In the hollow waist of a palletizing robot, ten leads that sweep a 72 mm circle must be kept apart from the grease and turning parts round them by a fixed guard, 300 a year. Heights count from its seat on the base: below lies a 96 mm bore through 32 mm of iron; the seat has four M6 threads, evenly spaced on a 128 mm circle, a 3 mm O-ring in a groove reaching 111 mm across, and an 8 mm grease outlet 64 mm from the axis, 45° from a thread. Round it are a fixed 153 mm bore, from 90 mm up a shaft with a 106 mm bore turning at 600 rpm, at 223 to 235 mm a lip seal for a 100 mm shaft, and at 251 mm a turning grommet; both ends get rubber edging that takes 5 mm off the radius and stands 6 mm proud.

The seal wants 100 mm outside and the leads want 72 mm inside, plus edging. A bore of 86 leaves 76 mm within the rubber and a 7 mm wall. I turn it from C45, because the lip needs a round, hard-wearing steel surface and all the faces share one axis.

The outside is 99.96 mm, which leaves 3 mm a side to the turning shaft. It ends at 240 mm, 5 mm above the seal; the edging then reaches 246 and clears the turning grommet by 5. On a 0.5 mm chamfer the seal's lip would catch and tear as it slides on: a 100 mm shaft needs a lead-in 2.75 mm deep a side, at 30° or less. So the upper end has a smooth taper 2.75 mm deep and 5 mm long, at 29°, which ends where the seal begins and leaves 4.2 mm of wall under the edging. Below the seat a 95.8 mm spigot centres the tube and comes out 1 mm under the iron, so the lower edging can grip its end.

A flange of 148 x 8 mm fits inside the 153 mm bore and covers the O-ring. Four screws hold it. One more 8 mm hole lets old grease through to the outlet, which the flange would otherwise shut.

The model, in CadQuery:

```python
"""Cable tube."""

import cadquery as cq

FIT = 0.04  # taken off the outside, on which the seal runs
WIDE_FIT = 0.2  # and off the spigot
CLEAR = {3: 3.4, 4: 4.5, 5: 5.5, 6: 6.6, 8: 9, 10: 11, 12: 13.5, 16: 17.5, 20: 22}
TUBE_SEAT = [(96, 34)]
WAIST_OUTLET = [(64, 0)]  # old grease leaves here, through the base
OUTLET_D = 8
CABLE_TUBE_D, CABLE_TUBE_BORE, CABLE_TUBE_L, CABLE_TUBE_FLANGE = 100, 86, 240, (148, 8)
CABLE_TUBE_BOLTS = (128, 4, 45)  # pitch circle, count, first angle
SEAL_LEAD = (2.75, 5)  # depth and length of the smooth taper over which the seal's lip slides on
BREAK = 0.5  # chamfer on the outside corners

TUBE_FOOT = 1 - TUBE_SEAT[0][1]

bore_r = CABLE_TUBE_BORE / 2
spigot_r = (TUBE_SEAT[0][0] - WIDE_FIT) / 2
flange_r, flange_t = CABLE_TUBE_FLANGE[0] / 2, CABLE_TUBE_FLANGE[1]
tube_r = (CABLE_TUBE_D - FIT) / 2

# The half section (r, z)
section = [
    (bore_r, TUBE_FOOT + BREAK),
    (bore_r + BREAK, TUBE_FOOT),
    (spigot_r - BREAK, TUBE_FOOT),
    (spigot_r, TUBE_FOOT + BREAK),
    (spigot_r, 0),
    (flange_r - BREAK, 0),
    (flange_r, BREAK),
    (flange_r, flange_t - BREAK),
    (flange_r - BREAK, flange_t),
    (tube_r, flange_t),
    (tube_r, CABLE_TUBE_L - SEAL_LEAD[1]),
    (tube_r - SEAL_LEAD[0], CABLE_TUBE_L),
    (bore_r + BREAK, CABLE_TUBE_L),
    (bore_r, CABLE_TUBE_L - BREAK),
]

tube = cq.Workplane("XZ").polyline(section).close().revolve(360, (0, 0, 0), (0, 1, 0))

bolt_circle, bolt_count, bolt_start = CABLE_TUBE_BOLTS
bolt_holes = (
    cq.Workplane("XY")
    .polarArray(bolt_circle / 2, bolt_start, 360, bolt_count)
    .circle(CLEAR[6] / 2)
    .extrude(flange_t)
)
outlet = cq.Workplane("XY").pushPoints(WAIST_OUTLET).circle(OUTLET_D / 2).extrude(flange_t)

result = tube.cut(bolt_holes).cut(outlet)
```
